Holds the bearings of a hand knob on the end of a valve's drive tube. All lengths count from the face that meets the tube's flange.

- Flange: 64 mm in diameter and 3 mm thick, with a centring register 41.96 mm across and 1.5 mm high. M6 x 12 screws come through it from behind, four on a 52 mm circle.
- Two 42 mm ball bearings and the collar between them form a stack 28 mm long, which starts on the register. The stack needs a little end play.
- The knob's neck, 36.7 mm across, enters from the far end as far as 30 mm. Its groove, 34.3 mm at the root and centred at 32.5 mm, holds a 1.5 mm rubber ring that must rub lightly on this part.
- The knob's face turns at 34.5 mm.
- Thrust up to 3.8 kN, away from the flange.
- Handled daily; the valve is baked at 150 °C. 400 a year.

Both bearings and the flange's register share one 42 mm bore, so they line up without any fitting. It is 29.7 mm deep: 1.5 mm of register, 28 mm of stack and 0.2 mm of end play.

The part is turned from aluminium 6061-T6, 64 mm in diameter and 33.5 mm long, which leaves 1 mm to the knob. It is anodised black for handling, with the bore masked to keep its size.

A 3.8 mm thick shoulder at the far end takes the thrust. In shear it sees 3,800 / (π × 42 × 3.8) = 8 MPa. Its 37 mm opening clears the neck and presses the 1.5 mm ring into 1.35 mm, a 10% squeeze that gives drag without stiffness. A 0.5 mm chamfer leads the ring in.

The four M6 threads are 11 mm deep, and the screws engage 9 mm, one and a half diameters, as soft aluminium wants. A 2 mm wall remains between them and the bore.

CAD program (build123d, mm):

```python
"""Bearing housing."""

from build123d import *

EDGE = 0.5
SCREW_D = 6
DRIVE_D = 64
DRIVE_PCD = 52
HOUSING_L = 33.5
REGISTER_H = 1.5
SHOULDER_D = 37
HOUSING_TAP_H, HOUSING_DRILL_H = 11, 14
BEARING_D = 42
BEARING_W = 9
END_PLAY = 0.2
COLLAR_W = 10
JOURNAL_L = 2 * BEARING_W + COLLAR_W
HOUSING_BORE_H = REGISTER_H + JOURNAL_L + END_PLAY
PIN_EDGE = 0.3
CUT = Mode.SUBTRACT
ON_BASE = (Align.CENTER, Align.CENTER, Align.MIN)


def disc(d, start, end, mode=Mode.ADD):
    """A cylinder on the z axis of the part in hand."""
    with Locations((0, 0, start)):
        Cylinder(d / 2, end - start, align=ON_BASE, mode=mode)


def rims(part, d, *heights):
    """The circular edges of one diameter at the given heights."""
    circles = part.edges().filter_by(GeomType.CIRCLE)
    return [e for e in circles if abs(2 * e.radius - d) < 1e-3 and any(abs(e.arc_center.Z - z) < 1e-3 for z in heights)]


with BuildPart() as housing:
    disc(DRIVE_D, 0, HOUSING_L)
    Hole(SHOULDER_D / 2)
    disc(BEARING_D, 0, HOUSING_BORE_H, CUT)
    chamfer(rims(housing, DRIVE_D, 0, HOUSING_L) + rims(housing, BEARING_D, 0), PIN_EDGE)
    chamfer(rims(housing, SHOULDER_D, HOUSING_L), EDGE)  # leads the drag ring in
    with PolarLocations(DRIVE_PCD / 2, 4):
        disc(SCREW_D, 0, HOUSING_TAP_H, CUT)
        disc(SCREW_D - 1, 0, HOUSING_DRILL_H, CUT)

result = housing.part
```
